- Pushes a press tool with 100 kN over a 450 mm stroke, millions of times; tool 25 kg.
- Datum: its rear end face, in the ram's home position.
- Carrier behind: a flat seat from 41 to 46.1 mm across at the datum, M48 x 1.5 from 4 to 27 mm, then a 50 mm bore to 65 mm.
- A turning screw, with a 40 mm plastic ring near its end, stands 472 mm inside the ram, and 482 mm when the rear buffer is squeezed flat.
- Guide bush, bore 50.02, from 543 to 663 mm; the wiper ends at 697 mm.
- Tool: M30 x 2 stud with a 32 mm collar, 5 mm long. It must be possible to hold the ram while tightening the tool.
- At full stroke the front end is unsupported.
- Dust and oil mist. 200 a year.

The screw and the bush settle the section: bored 40.4 mm inside, 49.9 outside before chroming. The bore is 483 mm deep, just clear of the screw at its furthest, and the rest is solid up to the tool's socket.

The rear end is the critical place. It bears on 313 mm², so 100 kN gives 320 MPa. I take 42CrMo4, quenched and tempered to a yield of 650 MPa. A plain 46 mm nose carries the load ahead of the thread, and the relief behind the thread has 1.5 mm radii against fatigue.

At full stroke 571 mm of the ram stand free of the bush. With a free end it buckles at about 260 kN, 2.6 times the load, which is enough for a short tool loaded in line. Long tools, and those loaded off centre, must run in a guide of their own.

The bar is deep-drilled and turned, induction-hardened between the threads, ground and hard-chromed for bush and wiper.

It is 784 mm long, which keeps two flats, 41 mm across and 12 wide, outside the wiper even at home. A slim spanner there tightens the ram in its carrier and holds it against the tool. The flats leave 5.5 mm of wall over the tool's thread.

The model, in build123d:

```python
"""Ram. Hollow as far as the screw reaches, and solid from there to the tool's socket."""

from build123d import *

MOUTH = 0.3  # chamfer at the mouth of the screw's bore
LEAD_IN = 0.8  # chamfer on the tool's seat
RELIEF_W = 4
CARRIER_X = 268
RAM_Z = 137
RAM_M = 48
RAM_THREAD_L = 24
RAM_NOSE_D, RAM_NOSE_L, RAM_NOSE_EDGE = 46, 3, 0.2  # the end that bears on the carrier is turned below the thread's root
RAM_RELIEF_D = 45.8
RAM_RELIEF_R = 1.5
RAM_BORE, RAM_BORE_L = 40.4, 483
RAM_D, RAM_PLAY = 50, 0.1  # the chrome takes 0.06 of the play
RAM_X, RAM_TIP = CARRIER_X + RAM_Z, 1189
RAM_L = RAM_TIP - RAM_X
FLATS = 41
FLAT_Z = RAM_L - 12
FLAT_W = 12
FLAT_R = 0.5
TOOL_M = 30
TOOL_DEPTH = 33
TOOL_SEAT_D = 32
TOOL_SEAT_L = 5


def contour(start, *steps, way=1):
    """Corners (r, z) of a stepped round. A step: diameter, the z it runs to, chamfers at its start and end."""
    points, z = [], start
    for d, to, first, last in ((*step, 0, 0)[:4] for step in steps):
        r = d / 2
        points += [(r - way * first, z), (r, z + first)] if first else [(r, z)]
        points += [(r, to - last), (r - way * last, to)] if last else [(r, to)]
        z = to
    return [p for p, q in zip(points, [None, *points]) if p != q]


def bore(start, *steps):
    return contour(start, *steps, way=-1)


def section(outside, inside=None):
    """Half section of a turned piece, to be revolved about Z."""
    inside = inside or [(0, outside[0][1]), (0, outside[-1][1])]
    return Plane.XZ * Face(Wire.make_polygon([*outside, *reversed(inside)]))


RAM_OUTSIDE = contour(0, (RAM_NOSE_D, RAM_NOSE_L, RAM_NOSE_EDGE), (RAM_M, RAM_THREAD_L + RELIEF_W, 1), (RAM_D - RAM_PLAY, RAM_L, 0.5, 1))
RAM_INSIDE = bore(0, (RAM_BORE, RAM_BORE_L, MOUTH))
TOOL_FLOOR = RAM_L - TOOL_DEPTH
TOOL_SOCKET = bore(TOOL_FLOOR, (TOOL_M + 0.5, TOOL_FLOOR + RELIEF_W), (TOOL_M, RAM_L - TOOL_SEAT_L), (TOOL_SEAT_D, RAM_L, 0, LEAD_IN))

with BuildPart() as ram:
    revolve(section(RAM_OUTSIDE, [*RAM_INSIDE, (0, RAM_BORE_L), (0, TOOL_FLOOR), *TOOL_SOCKET]), Axis.Z)
    with BuildSketch(Plane.XZ), Locations((RAM_RELIEF_D / 2, RAM_THREAD_L)):
        RectangleRounded(RAM_D, RELIEF_W, RAM_RELIEF_R, align=Align.MIN)
    revolve(axis=Axis.Z, mode=Mode.SUBTRACT)
    with BuildSketch(Plane.XZ), Locations(*[(s * (FLATS + RAM_D) / 2, FLAT_Z) for s in (-1, 1)]):
        RectangleRounded(RAM_D, FLAT_W, FLAT_R)
    extrude(amount=RAM_D, both=True, mode=Mode.SUBTRACT)

result = ram.part
```
